We need 600 housings a year for a three-cylinder air motor on dry 6.9 bar air in damp sheds. Distances in mm run back from the mounting face; the bracket takes a 38.1 x 12 pilot and three M4 on 46. On the shaft line sit a 28 x 8 bearing (-12 to -4), a 30.03 valve sleeve (-4 to 41) and a 32 x 7 bearing (41.5 to 48.5) carrying 760 N that turns with the shaft.

Radial liners at 69, at 90, 210 and 330°, measure 33.96 over a 6.9 deep head and 32.96 below. Their caps seat 45 from the axis, each on four M4, 35 x 30, centred at 70. G1/8 ports at 8 and 33, at 30°, feed the sleeve; its outlets at 20 feed each cap at 49. A 4 mm spring pin at 38, at 270°, keys and vents the sleeve. The crank sweeps 22.5 radius. A 73.94 cover closes the back at 88, with three M4 on 62.

The housing must line up two bearings and a valve, and carry air to three cylinders without outside pipes. It is turned from 6061-T6 bar and anodised against the damp; 600 a year would hardly repay a casting die, and porosity would leak between air ways.

Both bearing seats and the 30 mm sleeve bore lie on one line and are cut in one chucking. The front seat is 27.98 mm, which leaves a 1 mm ledge that stops the sleeve. The rear seat is 31.98 mm, tight because its load turns with the shaft.

Each air way is three straight drillings: one in from the nose, one 5 mm lengthwise at 21 mm radius, and one 4.5 mm down from the cap's seat. The lengthwise way keeps 3.5 mm of wall to the sleeve. The last hole leans 7°, so that it meets the way about 0.6 mm ahead of the counterbore for its plug. Drilled square, it would be nearly half covered by that plug.

The part in CadQuery (millimetres):

```python
"""Body: z runs along the shaft toward its tip, with 0 on the drum's front face, 43 behind the mounting face."""

from math import cos, radians, tan
import cadquery as cq

SMALL_BREAK = 0.2
BREAK = 0.3
CHAMFER = 0.5
CORNER_R = 0.4
DRILL_POINT = 140
M4, M5, G18 = (4, 0.7, 3.3), (5, 0.8, 4.2), (9.728, 0.907, 8.8)  # major diameter, pitch, tap drill; G1/8 to ISO 228
DRUM_D, DRUM_L, RIM_R = 100, 47, 1
NOSE_D, NOSE_L, ROOT_R = 56, 43, 1
SPIGOT_D, SPIGOT_L = 38.1, 12
FRONT_Z = NOSE_L + SPIGOT_L
MOUNT_PCD, MOUNT_THREAD, MOUNT_DRILL = 46, 9, 11  # three M4
CYLINDERS, FIRST_CYLINDER = 3, 90
CYLINDER_ANGLES = [FIRST_CYLINDER + k * 360 / CYLINDERS for k in range(CYLINDERS)]
SEAT_R, SCREWS_Z = 45, -27
CYLINDER_Z = -26  # off the middle of the cap's screws, so that a cap fits only one way round
PORT_ANGLE, PORT_A_Z, PORT_B_Z = 30, 35, 10
PORT_SEAT_R, PORT_SEAT_D = 26.8, 15
PORT_THREAD, PORT_DRILL, PORT_WAY_D = 7, 9, 6
B6001 = (12, 28, 8, 15.5, 24.5)
B6804 = (20, 32, 7, 23.8, 28.5)
FRONT_BEARING_Z = FRONT_Z - B6001[2]
REAR_BEARING_Z = -5.5
REAR_SHOULDER_Z = REAR_BEARING_Z + B6804[2]
HOUSING_GRIP = 0.02
REGISTER_D, REGISTER_L = 74, 2
CASE_D, CASE_FLOOR_Z = 50, -9.3
WEB_ROOM_D = 33.5
SLEEVE_D = 30
SLEEVE_Z1 = FRONT_BEARING_Z
BARREL_D, HEAD_D, HEAD_DEPTH, HEAD_LEAD, BARREL_END_R = 33, 34, 7, 0.4, 18
VALVE_Z = 23
WAY_D, WAY_R, WAY_PAST = 5, 21, 1  # lengthwise air ways
FEED_D, FEED_Z, FEED_LEAN = 4.5, -6, 7  # the feed hole leans forward, and meets its way ahead of the way plug
PLUG_THREAD = 5.5
WAY_PLUG_D = 6.5
WAY_PLUG_L = 3
VENT_ANGLE = 270
VENT_Z = 5
VENT_PIN = (4, 14, 0.5)  # light spring pin ISO 13337: diameter, length, wall; it keys the sleeve, and its bore vents the valve
SCREW_PITCH_X, SCREW_PITCH_Y = 35, 30
SCREW_THREAD, SCREW_DRILL = 10.5, 12.5
COVER_Z1 = REGISTER_L - DRUM_L
COVER_PCD = 62
COVER_ANGLES = [a + 180 for a in CYLINDER_ANGLES]
BODY_OUTSIDE = [
    (SPIGOT_D, FRONT_Z, CHAMFER), (SPIGOT_D, NOSE_L, -CORNER_R), (NOSE_D, NOSE_L, -RIM_R), (NOSE_D, 0, -ROOT_R),
    (DRUM_D, 0, -RIM_R), (DRUM_D, -DRUM_L, -RIM_R)]
BODY_INSIDE = [
    (REGISTER_D, -DRUM_L, CHAMFER), (REGISTER_D, COVER_Z1), (CASE_D, COVER_Z1, CHAMFER), (CASE_D, CASE_FLOOR_Z, -CORNER_R),
    (WEB_ROOM_D, CASE_FLOOR_Z, SMALL_BREAK), (WEB_ROOM_D, REAR_BEARING_Z),
    (B6804[1] - HOUSING_GRIP, REAR_BEARING_Z, BREAK), (B6804[1] - HOUSING_GRIP, REAR_SHOULDER_Z),
    (SLEEVE_D, REAR_SHOULDER_Z, BREAK), (SLEEVE_D, SLEEVE_Z1),
    (B6001[1] - HOUSING_GRIP, FRONT_BEARING_Z), (B6001[1] - HOUSING_GRIP, FRONT_Z, BREAK)]


def half_section(outline):
    """The sketch of a turned outline, to revolve about z."""
    points = [(d / 2, z) for d, z, *_ in outline]
    sketch = cq.Sketch().polygon([*points, points[0]])
    for d, z, *edge in outline:
        if edge:
            sketch.vertices(cq.selectors.NearestToPointSelector((d / 2, z, 0)))
            sketch = sketch.chamfer(edge[0]) if edge[0] > 0 else sketch.fillet(-edge[0])
            sketch.reset()
    return sketch


def turned(outline):
    """The solid of an outline turned about z."""
    return cq.Workplane("XZ").placeSketch(half_section(outline)).revolve(360, (0, 0, 0), (0, 1, 0))


def to_axis(outline):
    """An outline closed along the axis."""
    return [(0, outline[0][1]), *outline, (0, outline[-1][1])]


def point_length(d, angle=DRILL_POINT):
    return d / 2 / tan(radians(angle / 2))


def drilling(d, depth, thread=None, mouth=0):
    """A drilled hole with its point, down from z = 0; thread: diameter and depth of its thread or counterbore; mouth: its chamfer."""
    wall = [(thread[0], -mouth), (thread[0], -thread[1]), (d, -thread[1])] if thread else [(d, -mouth)]
    if mouth:
        wall = [(wall[0][0] + 2 * mouth, 0), *wall]
    return turned([(0, 0), *wall, (d, -depth), (0, -depth - point_length(d))])


def radial(angle, r, z):
    """A place r from the shaft's axis, with its z pointing outward and its y to the rear."""
    return cq.Location((0, 0, 0), (0, 0, 1), angle - 90) * cq.Location((0, r, z), (1, 0, 0), -90)


def rearward(angle, r, z):
    """A place r from the shaft's axis, with its z pointing to the rear."""
    return cq.Location((0, 0, 0), (0, 0, 1), angle) * cq.Location((r, 0, z), (1, 0, 0), 180)


def forward(angle, r, z):
    """A place r from the shaft's axis, with its z pointing to the front."""
    return cq.Location((0, 0, 0), (0, 0, 1), angle) * cq.Location((r, 0, z))


def feed_hole(angle):
    """The mouth of a feed hole on its cap seat, with its z pointing out of the hole."""
    return radial(angle, SEAT_R, FEED_Z) * cq.Location((0, 0, 0), (1, 0, 0), -FEED_LEAN)


def cut_at(part, tool, places):
    """The part with the tool cut from it at each place."""
    for place in places:
        part = part.cut(tool.val().moved(place))
    return part


SCREW_SPOTS = [(i * SCREW_PITCH_X / 2, CYLINDER_Z - SCREWS_Z + j * SCREW_PITCH_Y / 2) for i, j in ((1, 1), (-1, 1), (-1, -1), (1, -1))]
WAY_DEPTH = VALVE_Z + WAY_PAST - CASE_FLOOR_Z
FEED_DEPTH = (SEAT_R - WAY_R) / cos(radians(FEED_LEAN))
CROSS_DEPTH = (NOSE_D - SLEEVE_D) / 2 + 1
PORT_WAY_DEPTH = PORT_SEAT_R - SLEEVE_D / 2 + 1

screw_hole = drilling(M4[2], SCREW_DRILL, (M4[0], SCREW_THREAD), BREAK)
body = turned(BODY_OUTSIDE + BODY_INSIDE)

# Cap seats, with their ends chamfered
seat = (
    cq.Workplane("XZ")
    .polyline([(SEAT_R - CHAMFER, 0), (SEAT_R, -CHAMFER), (SEAT_R, BREAK - DRUM_L), (SEAT_R - BREAK, -DRUM_L),
               (DRUM_D, -DRUM_L), (DRUM_D, 0)])
    .close()
    .extrude(DRUM_D / 2, both=True)
)
for angle in CYLINDER_ANGLES:
    body = body.cut(seat.rotate((0, 0, 0), (0, 0, 1), angle))

# Stepped liner bores and cap screws
liner_bore = turned(to_axis([(HEAD_D + 2 * HEAD_LEAD, 0), (HEAD_D, -HEAD_LEAD), (HEAD_D, -HEAD_DEPTH),
                             (BARREL_D, -HEAD_DEPTH), (BARREL_D, BARREL_END_R - SEAT_R)]))
caps = [radial(a, SEAT_R, CYLINDER_Z) for a in CYLINDER_ANGLES]
body = cut_at(body, liner_bore, caps)
body = cut_at(body, screw_hole, [cap * cq.Location((x, y, 0)) for cap in caps for x, y in SCREW_SPOTS])

# Cross drillings from the valve, plugged at the nose's surface
body = cut_at(body, drilling(M5[2], CROSS_DEPTH, (M5[0], PLUG_THREAD), BREAK),
              [radial(a, NOSE_D / 2, VALVE_Z) for a in CYLINDER_ANGLES])

# Lengthwise air ways, plugged in the crankcase, and the feed holes up to the seats
body = cut_at(body, drilling(WAY_D, WAY_DEPTH, (WAY_PLUG_D, WAY_PLUG_L)),
              [rearward(a, WAY_R, CASE_FLOOR_Z) for a in CYLINDER_ANGLES])
body = cut_at(body, drilling(FEED_D, FEED_DEPTH + 1),
              [feed_hole(a) * cq.Location((0, 0, 1)) for a in CYLINDER_ANGLES])

# Hole for the vent pin, under the nose
body = cut_at(body, drilling(VENT_PIN[0], CROSS_DEPTH), [radial(VENT_ANGLE, NOSE_D / 2, VENT_Z)])

# Two G1/8 ports on spot faces
ports = [radial(PORT_ANGLE, PORT_SEAT_R, z) for z in (PORT_A_Z, PORT_B_Z)]
body = cut_at(body, cq.Workplane("XY").circle(PORT_SEAT_D / 2).extrude(NOSE_D / 2), ports)
body = cut_at(body, drilling(G18[2], PORT_DRILL, (G18[0], PORT_THREAD), SMALL_BREAK), ports)
body = cut_at(body, drilling(PORT_WAY_D, PORT_WAY_DEPTH), ports)

# Mounting holes
body = cut_at(body, drilling(M4[2], MOUNT_DRILL, (M4[0], MOUNT_THREAD), BREAK),
              [forward(a, MOUNT_PCD / 2, NOSE_L) for a in CYLINDER_ANGLES])

# Cover screws
body = cut_at(body, screw_hole, [rearward(a, COVER_PCD / 2, COVER_Z1) for a in COVER_ANGLES])

result = body
```
